This part carries the plastic blade disc of a lawn mower on its motor shaft. Everything is measured downward from the shaft's shoulder, which is 10 mm across.
- Shaft end: 7.96 mm, with a flat 3.48 mm from the axis, ending at 17 mm and tapped M5.
- Disc: raised seat, 21 mm across, at 12 mm; underside at 18 mm. Through it runs a hexagonal hole, 13.2 mm across flats.
- One M5 screw with an 18 mm washer clamps the disc from below. The disc must be clamped, with no play.
- 3,000 rpm; torque 0.2 N m, at the peak 0.35 N m, and sudden stops at stones.
- A ring on the deck hangs at 26 mm radius; stay inside it.
- Wet clippings; the disc comes off for service.
- 20,000 a year.

A plastic disc set straight on the shaft's flat would wear loose. At 0.35 N m the edge of that flat presses with about 17 MPa over 17 mm. Aluminium bears this for good, so the hub takes the flat in an 8 mm bore and hands the torque on through a hexagon, 13 mm across, where six faces share it.

A flange 28 mm across and 3 mm thick gives the disc its seat at 12 mm. Above it a slim neck reaches the shaft's shoulder. The hexagon stops at 17.6 mm, 0.4 mm short of the washer, so the screw clamps disc, flange and shoulder together and not the hub alone.

At this volume die casting in A380 gives flange, neck and hexagon in one shot, with 1 degree of draft on the hexagon. The bore is finished afterwards, because the disc's true running depends on it.

CAD program (build123d, mm):

```python
"""Hub. Here z runs upward from the lawn: the shaft's shoulder lies at z = 69, the disc's seat at z = 57."""

from math import atan2, cos, pi, radians, sin, tan
from build123d import *

DRAFT = 1
CUT_HEIGHT = 45
DECK_TOP = CUT_HEIGHT + 30
DISC_Z = CUT_HEIGHT + 6
HUB_AF = 13
CUT = Mode.SUBTRACT


def polar(r, angle, about=(0, 0)):
    return about[0] + r * cos(radians(angle)), about[1] + r * sin(radians(angle))


def rect(x0, x1, y0, y1, r=0):
    (x0, x1), (y0, y1) = sorted((x0, x1)), sorted((y0, y1))
    return [(x0, y0, r), (x1, y0, r), (x1, y1, r), (x0, y1, r)]


def walk(corners, inset):
    """Each corner (x, y, radius) of an anticlockwise outline, drawn in by inset: its point, the ways in and out, the turn, its radius."""
    points = [Vector(c[0], c[1]) for c in corners]
    for i, p in enumerate(points):
        a, b = (p - points[i - 1]).normalized(), (points[(i + 1) % len(points)] - p).normalized()
        yield p + Vector(-a.Y - b.Y, a.X + b.X) * (inset / (1 + a.dot(b))), a, b, atan2(a.cross(b).Z, a.dot(b)), (*corners[i], 0)[2]


def outline(corners, z=0, inset=0):
    """Lines and corner arcs at height z."""
    stops, edges = [], []
    for p, a, b, turn, r in walk(corners, inset):
        p, r = p + Vector(0, 0, z), r and max(r - inset * (1 if turn > 0 else -1), 0.4)
        back = r * tan(abs(turn) / 2)
        stops.append((p - a * back, p + (b - a).normalized() * r * (1 / cos(turn / 2) - 1), p + b * back) if r else (p, None, p))
    for (start, middle, end), following in zip(stops, stops[1:] + stops[:1]):
        if middle is not None:
            edges.append(Edge.make_three_point_arc(start, middle, end))
        edges.append(Edge.make_line(end, following[0]))
    return Wire(edges)


def block(corners, z0, z1, draft=DRAFT, inset=0):
    """An outline extruded up or down from z0, narrowing by the draft."""
    return Solid.make_loft([outline(corners, z0, inset), outline(corners, z1, inset + abs(z1 - z0) * tan(radians(draft)))], True)


def turned(profile, at=(0, 0)):
    """A profile of (radius, z) revolved about the upright through at."""
    return Pos(*at) * Solid.revolve(Face(Wire.make_polygon([(r, 0, z) for r, z, *_ in profile])), 360, Axis.Z)


def peg(at, d, z0, z1, draft=0.6):
    """A round boss or core pin, d across at z0."""
    return turned([(0, z0), (d / 2, z0), (d / 2 - abs(z1 - z0) * tan(radians(draft)), z1), (0, z1)], at)


def bore(at, d, z0, z1):
    return peg(at, d, z0, z1, 0)


def flatted(d, across, z0, z1, sides=(1,)):
    """A shaft end with one flat or two, across from the axis."""
    return bore((0, 0), d, z0, z1).cut(*(block(rect(s * across, s * d, -d, d), z0 - 1, z1 + 1, 0) for s in sides))


def hexagon(across, r=0):
    return [(*polar(across / 2 / cos(pi / 6), 60 * k), r) for k in range(6)]


SHAFT_SHOULDER = DECK_TOP - 6

seat = DISC_Z + 6
with BuildPart() as hub:
    add(block(hexagon(HUB_AF), seat, DISC_Z + 0.4, 1))
    add(turned([(0, seat), (14, seat), (13.8, seat + 3), (7.6, seat + 3), (6.8, seat + 3.8), (6.5, SHAFT_SHOULDER), (0, SHAFT_SHOULDER)]))
    add(flatted(8, 3.5, DISC_Z, SHAFT_SHOULDER), mode=CUT)

result = hub.part
```
